This cap closes the side of a drive housing, where a 21 mm shaft opening and a pin's head lie open. The head is 14 mm in diameter and stands out 3 mm.

- Housing face: 81 × 77 mm. From the cap's centre, M4 threads lie at 32 mm each way, in two opposite corners.
- The same tool must also make the cap for the motor's case, which is 77 mm square with 4 mm corner radii and has M4 threads in the same places.
- In that case the motor stands 14 mm beyond the rim. Two 6 mm leads leave side by side, 18 mm apart and 6.5 mm from the rim, through grommets for a 10 mm hole in a 1.5 mm panel. They may leave on either of two neighbouring sides.
- On the housing all exits stay shut.
- Room outward: 30 mm.
- Dry indoor use, occasional knocks.
- 1,000 for housings and 1,000 for motors each year.

The motor's side sets the depth. A motor that stands 14 mm past the rim needs more than the housing's 3 mm pin head, so the cap is 22 mm deep at its crown. With 2,000 shots a year from one tool, moulding in ABS is the natural choice; the cap is then painted.

The outline is 77 mm square with 4 mm corners and fits both faces. Walls are 2 mm, drafted by 1°, and the outside is slightly domed at 290 mm radius.

Two opposite corners have deep wells, 7.4 mm at the bottom and wider outward, so an M4 cap screw sits on a 2.5 mm floor near the rim. The screw is short and clamps no tall column of plastic.

No cable exits are moulded, so the housing's cap keeps its full 2 mm wall and stays shut. U-shaped break-out lines up to 0.6 mm deep would leave at least 1.4 mm of wall, too thick to break out. Each line would be about 29 mm long, so 41 mm² of ABS would have to shear, which at 25 MPa takes about 1 kN. The arches of the lines, 0.4 mm deep in the outside, would also catch in a mould that opens straight outward.

In the motor's caps two exits are milled instead, 18 mm apart on the side that is wanted: slots 10 mm wide, open at the rim, with their round ends centred 6.5 mm from it. Round each slot the wall is thinned from outside to 1.5 mm, over a width of 15 mm, to take the grommet.

The model, in build123d, is the cap as it leaves the tool, which is the housing's cap. The milled slots and the thinned wall round them are asked of the motor cap's designer:

```python
"""Housing cap."""

import math
from build123d import *

CLEAR = {3: 3.4, 4: 4.5, 5: 5.5}
DRAFT = 1
CASE_W = 77
CASE_R = 4
CASE_PORTS = 64
CAP_H, CAP_DOME_R, CAP_EDGE_R, CAP_WALL = 22, 290, 2, 2
CAP_WELL_D, CAP_WELL_FLOOR, CAP_BOSS_D, CAP_BOSS_R = 7.4, 2.5, 10.4, 1.5
UP = (Align.CENTER, Align.CENTER, Align.MIN)
DOWN = (Align.CENTER, Align.CENTER, Align.MAX)


CAP_SCREWS = [(-CASE_PORTS / 2, CASE_PORTS / 2), (CASE_PORTS / 2, -CASE_PORTS / 2)]


def domed(outline, wall, edge):
    with BuildPart() as body:
        extrude(outline, amount=CAP_H + 1, taper=DRAFT)
        with Locations(Location((0, 0, CAP_H - CAP_DOME_R), (90, 0, 90))):
            Sphere(CAP_DOME_R - wall, mode=Mode.INTERSECT)
        fillet(body.faces().filter_by(GeomType.SPHERE).edges(), edge)
    return body.part


def cap_body():
    with BuildSketch() as outline:
        RectangleRounded(CASE_W, CASE_W, CASE_R)
    return domed(outline.sketch, 0, CAP_EDGE_R)


CAP_WELLS = [(u, -v) for u, v in CAP_SCREWS]


def cap_room():
    with BuildSketch() as outline:
        RectangleRounded(CASE_W - 2 * CAP_WALL, CASE_W - 2 * CAP_WALL, CASE_R - CAP_WALL)
        with Locations(*[(u + math.copysign(CAP_BOSS_D / 2, u), v + math.copysign(CAP_BOSS_D / 2, v)) for u, v in CAP_WELLS]):  # bosses, joined to the corners
            RectangleRounded(2 * CAP_BOSS_D, 2 * CAP_BOSS_D, CAP_BOSS_D / 2, mode=Mode.SUBTRACT)
        joints = CASE_W / 2 - CAP_WALL + (CASE_PORTS - CAP_BOSS_D) / 2
        fillet([v for v in outline.vertices() if math.isclose(abs(v.X) + abs(v.Y), joints, abs_tol=0.01)], CAP_BOSS_R)
    return domed(outline.sketch, CAP_WALL, CAP_WALL / 2)


def cap_wells():
    with BuildPart() as wells:
        with Locations(*[(u, v, CAP_WELL_FLOOR) for u, v in CAP_WELLS]):
            Cone(CAP_WELL_D / 2, CAP_WELL_D / 2 + CAP_H * math.tan(math.radians(DRAFT)), CAP_H, align=UP)
            Cylinder(CLEAR[4] / 2, CAP_WELL_FLOOR, align=DOWN)
    return wells.part


with BuildPart() as cap:
    add(cap_body())
    for hollow in (cap_room(), cap_wells()):
        add(hollow, mode=Mode.SUBTRACT)

result = cap.part
```
